- Lifts one corner of a 76 g indoor toy quadcopter. This hand turns clockwise, seen from above; 400,000 a year.
- Wanted: 0.19 N in hover near 9,400 rpm, and 0.3 N at 12,000 rpm for at most 3.1 mN·m.
- Datum: rotor axis, floor z 0. It sits on a plastic post, 3.4 across with two flats 2.9 apart, from z 30.3 to 35.9. A 1.4 mm screw with a 2.7 mm head enters the post from above.
- A guard ring, 73.5 inside, rises to z 34. Spokes below reach z 30, and a gear cup's rim reaches z 31.5 out to 11 mm from the axis.
- It hits walls, furniture and fingers. The owner must be able to change it.

The thrust asked for is high for the size: 0.3 / (1.2 x 200² x 0.0686⁴) is a coefficient of 0.28. A slim two-blade propeller reaches about half of that, so I use three wide blades. Seen from above they are 10 mm wide near the root and 5.4 at the tip, which makes the chord 10.9 and 5.7. They are pitched from 23 to 17 degrees and cambered by about 7 %. The thrust is an estimate for the test stand.

At 68.6 mm across it clears the ring by 2.4 mm in plan, and the blades pass more than 2 mm over the spokes.

Moulded PP lets a blade bend when it hits something. Blades are 0.9 mm thick in the middle and 0.5 at the edges, measured along the axis, with rounded tips. Square to the pitched blade that leaves about 0.83 in the middle and 0.4 at the trailing edge.

The hub's socket follows the post's flats with 0.04 mm of play all round, so the flats carry the torque and the screw only holds the propeller down. The screw's head sits in a recess on an 0.9 mm floor.

The counter-clockwise mirror image fits the same post, and an owner who mixes them up gets a corner that pushes down. So each blade has a raised letter A on top near the root, 3 mm high and 0.15 proud, measured along the axis. It lies 7 to 10 mm out, where the blade moves at about a quarter of its tip speed. A mirrored A still reads A, so I ask the designer of the other hand for a B of the same size in its place. Propellers of one hand stand on diagonally opposite corners, so the owner can match a new one to the letter across the diagonal.

The part in FreeCAD (millimetres):

```python
"""Propeller A. Turns clockwise, seen from above."""

import math

import FreeCAD as App
import Part
from FreeCAD import Vector

GEAR_Z, GEAR_FACE = 27.6, 2
GEAR_HUB_H = 0.7
POST_D, POST_FLATS, POST_TOP = 3.4, 2.9, 35.9  # the flats carry the torque, so the screw only holds the propeller down
PROP_R = 34.3
HUB_R, HUB_Z, HUB_TOP = 2.55, 30.5, 38
HUB_WAIST = 34.5  # the hub tapers below it
HUB_RECESS_D, HUB_FLOOR = 3.3, 0.9
BLADE_ROOT_X, TIP_R = 1.4, 1.7
LEADING_Y = (-1.8, -2.7)  # at the root and the tip
TRAILING_Y = (10, 2.7)  # the same for the line of the trailing edge
ROOT_CUT = ((BLADE_ROOT_X, 1.9), (3.8, 2.8))
CORNER_X = 9.7  # where the chord is widest
BLADE_ROWS = ((1.1, 37.2, 32), (11, 37.1, 32.7), (23, 36.7, 33.5), (35, 36.3, 34.5))  # x, height of the leading and the trailing edge
BLADE_T, BLADE_EDGE, CAMBER, BLADE_MARGIN = 0.9, 0.5, 0.09, 0.3  # the blade is hollow underneath
LETTER_FOOT, LETTER_RISE = (7, 2), 0.15  # a raised A on each blade; the mirror image needs a B
SMALL_CLEAR = 1.6


def prism(points, foot=(0, 0)):
    """An outline of (x, y) points, as high as the hub."""
    corners = [Vector(foot[0] + x, foot[1] + y, HUB_Z) for x, y in points]
    return Part.Face(Part.makePolygon(corners + corners[:1])).extrude(Vector(0, 0, HUB_TOP - HUB_Z))


def upright_edges(shape, *points):
    """The vertical edges of a prism at the given (x, y) points."""
    return [
        e for e in shape.Edges
        if any(math.hypot(e.CenterOfMass.x - x, e.CenterOfMass.y - y) < 0.01 for x, y in points)
    ]


def blade_row(x, z_lead, z_trail):
    """Leading edge, middle and trailing edge of the camber line at x."""
    along = x / PROP_R
    lead = LEADING_Y[0] + (LEADING_Y[1] - LEADING_Y[0]) * along - BLADE_MARGIN
    trail = TRAILING_Y[0] + (TRAILING_Y[1] - TRAILING_Y[0]) * along + BLADE_MARGIN
    return (
        Vector(x, lead, z_lead),
        Vector(x, (lead + trail) / 2, (z_lead + z_trail) / 2 + CAMBER * (trail - lead)),
        Vector(x, trail, z_trail),
    )


def post(inset, z, height, taper):
    """The gear's post, whose two flats drive the propeller."""
    narrowing = height * math.tan(math.radians(taper))
    radius = POST_D / 2 - inset
    flat = POST_FLATS / 2 - inset
    cone = Part.makeCone(radius, radius - narrowing, height, Vector(0, 0, z))
    flats = Part.Face(Part.makePolygon([
        Vector(-POST_D, -flat, z),
        Vector(-POST_D, flat, z),
        Vector(-POST_D, flat - narrowing, z + height),
        Vector(-POST_D, -flat + narrowing, z + height),
        Vector(-POST_D, -flat, z),
    ])).extrude(Vector(2 * POST_D, 0, 0))
    return cone.common(flats)


sections = []
for row in BLADE_ROWS:
    points, thick = blade_row(*row), (BLADE_EDGE, BLADE_T, BLADE_EDGE)
    upper = [p + Vector(0, 0, t / 2) for p, t in zip(points, thick)]
    lower = [p - Vector(0, 0, t / 2) for p, t in zip(points, thick)]
    sections.append(Part.Wire([
        Part.Arc(*upper).toShape(),
        Part.LineSegment(upper[2], lower[2]).toShape(),
        Part.Arc(*lower[::-1]).toShape(),
        Part.LineSegment(lower[0], upper[0]).toShape(),
    ]))
corner = (CORNER_X, TRAILING_Y[0] + (TRAILING_Y[1] - TRAILING_Y[0]) * CORNER_X / PROP_R)
tips = ((PROP_R, LEADING_Y[1]), (PROP_R, TRAILING_Y[1]))
outline = prism([(BLADE_ROOT_X, LEADING_Y[0]), *tips, corner, *ROOT_CUT[::-1]])
outline = outline.makeFillet(TIP_R, upright_edges(outline, *tips))
outline = outline.makeFillet(1, upright_edges(outline, corner))
outline = outline.makeFillet(4, upright_edges(outline, ROOT_CUT[1]))
blade = Part.makeLoft(sections, True).common(outline)

# the blade raised a little, and cut to an A with its top outward
letter = prism([(0, -1.3), (3, -0.3), (3, 0.3), (0, 1.3)], LETTER_FOOT)
letter = letter.cut(prism([(0, -0.75), (2.25, 0), (0, 0.75)], LETTER_FOOT))
letter = letter.fuse(prism([(0.8, -0.6), (1.3, -0.6), (1.3, 0.6), (0.8, 0.6)], LETTER_FOOT)).removeSplitter()  # crossbar
letter = blade.translated(Vector(0, 0, LETTER_RISE)).common(letter)
blade = blade.fuse(letter)

floor = POST_TOP + HUB_FLOOR
hub = Part.makeCone(HUB_R - 0.1, HUB_R, HUB_WAIST - HUB_Z, Vector(0, 0, HUB_Z)).multiFuse([
    Part.makeCylinder(HUB_R, HUB_TOP - 0.6 - HUB_WAIST, Vector(0, 0, HUB_WAIST)),
    Part.makeCone(HUB_R, HUB_R - 0.2, 0.6, Vector(0, 0, HUB_TOP - 0.6)),
]).removeSplitter()
propeller = hub.multiFuse([blade.rotated(Vector(0, 0, 0), Vector(0, 0, 1), angle) for angle in (0, 120, 240)]).removeSplitter()
post_z = GEAR_Z + GEAR_HUB_H + GEAR_FACE
propeller = propeller.cut(post(-0.04, post_z, POST_TOP - post_z, 0.5))
propeller = propeller.cut(Part.makeCylinder(SMALL_CLEAR / 2, HUB_TOP - POST_TOP, Vector(0, 0, POST_TOP)))
propeller = propeller.cut(Part.makeCylinder(HUB_RECESS_D / 2, HUB_TOP - floor, Vector(0, 0, floor)))

result = propeller.removeSplitter()
Part.show(result)
```
